A ball nut must push a gripper slide that runs below it. This bracket joins the two. Datum: top of the slide plate, under the middle of the bracket; x along the screw, z up.

- Screw axis at z = 92 mm.
- Nut: body 28 mm in diameter and 40 mm long, with a flange held by four M5 screws on a 38 mm circle.
- Slide plate: 15 mm thick, reachable from below.
- Two rail carriages stand on the slide plate, one on each side of the bracket, up to z = 25.4 mm. The gap between them is 44 mm wide.
- The bracket travels inside a channel. The slot at the bottom is 56 mm wide, from z = 29 to 44 mm; the roof is at z = 119 mm.
- Push: 1.1 kN steady, 3 kN peak, both ways. At the outer end of travel the bracket itself meets the stop.
- The nut must stay in line with the screw after a repair.
- 3,000 a year.

The push acts 92 mm above the foot, so at 3 kN the bracket bends with 276 N m. I mill a plain block of 6061-T6, 42 × 42 mm and 116 mm high. Its stress is 276 N m over 42³/6 = 12,350 mm³, or 22 MPa. The block clears the carriages by 1 mm on each side, the slot by 7 mm on each side and the roof by 3 mm, and its flat end face serves as the stop.

The 28 mm bore runs right through and takes the whole body of the nut. Four M5 threads hold the flange.

The foot has four M6 threads at ±13 mm, for screws from below. When the bracket tips about its edge, the two far screws take about 3.8 kN each, well within an M6. Two 6 mm dowel holes at y = ±13 mm fix the position, so the bracket goes back in line after it has been off.

The part in FreeCAD (millimetres):

```python
"""Nut bracket. The brief's datum lies at x = 386, y = 0, z = -176 here; the axes point the same way."""

import math
import FreeCAD as App
import Part
from FreeCAD import Vector


def polar(radius, angle):
    return (radius * math.cos(math.radians(angle)), radius * math.sin(math.radians(angle)))


def circle_of(d, count, start=0):
    return [polar(d / 2, start + 360 * k / count) for k in range(count)]


def corners(x, y, about=(0, 0)):
    return [(about[0] + i * x, about[1] + j * y) for i, j in ((1, 1), (-1, 1), (-1, -1), (1, -1))]


DOWN = Vector(0, 0, -1)
BACK = Vector(-1, 0, 0)
LEAD_IN = 0.5
CARBIDE_POINT = 140
PITCH = {3: 0.5, 4: 0.7, 5: 0.8, 6: 1, 8: 1.25, 10: 1.5, 12: 1.75, 16: 2, 20: 2.5, 24: 3}
BEAM_BOTTOM = -146
SCREW_Z = -84
RAIL_HIGH = 30
BLOCK_WIDE = 42
NUT_FROM = 365
NUT_TO = 407
NUT_AT = (NUT_FROM + NUT_TO) / 2
SLIDE_TOP = BEAM_BOTTOM - RAIL_HIGH
BRACKET_SCREWS = [Vector(x, y, SLIDE_TOP) for x, y in corners(13, 13, (NUT_AT, 0))]
BRACKET_DOWELS = [Vector(NUT_AT, y, SLIDE_TOP) for y in (-13, 13)]
NUT_FACE = Vector(NUT_FROM, 0, SCREW_Z)
NUT_SCREWS = [NUT_FACE + Vector(0, y, z) for y, z in circle_of(38, 4, 45)]


def drill_of(d, tap):
    return round(d - PITCH[d] + 0.01, 1) if tap else d


def cutters(points, facing, d, depth, tap=0, end="point"):
    """What a set of holes takes away from the face that looks along facing."""
    into = facing * -1
    core = drill_of(d, tap) / 2
    tools = []
    for p in points:
        tools.append(Part.makeCylinder(core, depth, p, into))
        if tap:
            tools.append(Part.makeCylinder(d / 2, tap, p, into))
        if end == "point":
            point = core / math.tan(math.radians(CARBIDE_POINT / 2))
            tools.append(Part.makeCone(core, 0, point, p + into * depth, into))
    return tools


bracket = Part.makeBox(NUT_TO - NUT_FROM, BLOCK_WIDE, 116, Vector(NUT_FROM, -BLOCK_WIDE / 2, SLIDE_TOP))

# nut bore
bracket = bracket.cut([
    Part.makeCylinder(28 / 2, NUT_TO - NUT_FROM + 0.5, NUT_FACE, BACK * -1),
    Part.makeCone(28 / 2 + LEAD_IN, 28 / 2, LEAD_IN, NUT_FACE, BACK * -1),
])

# nut screws, slide screws and dowels
bracket = bracket.cut(
    cutters(NUT_SCREWS, BACK, 5, 16, 12)
    + cutters(BRACKET_SCREWS, DOWN, 6, 16, 12)
    + cutters(BRACKET_DOWELS, DOWN, 6, 9, end="reamed")
)

result = bracket.removeSplitter()
Part.show(result)
```
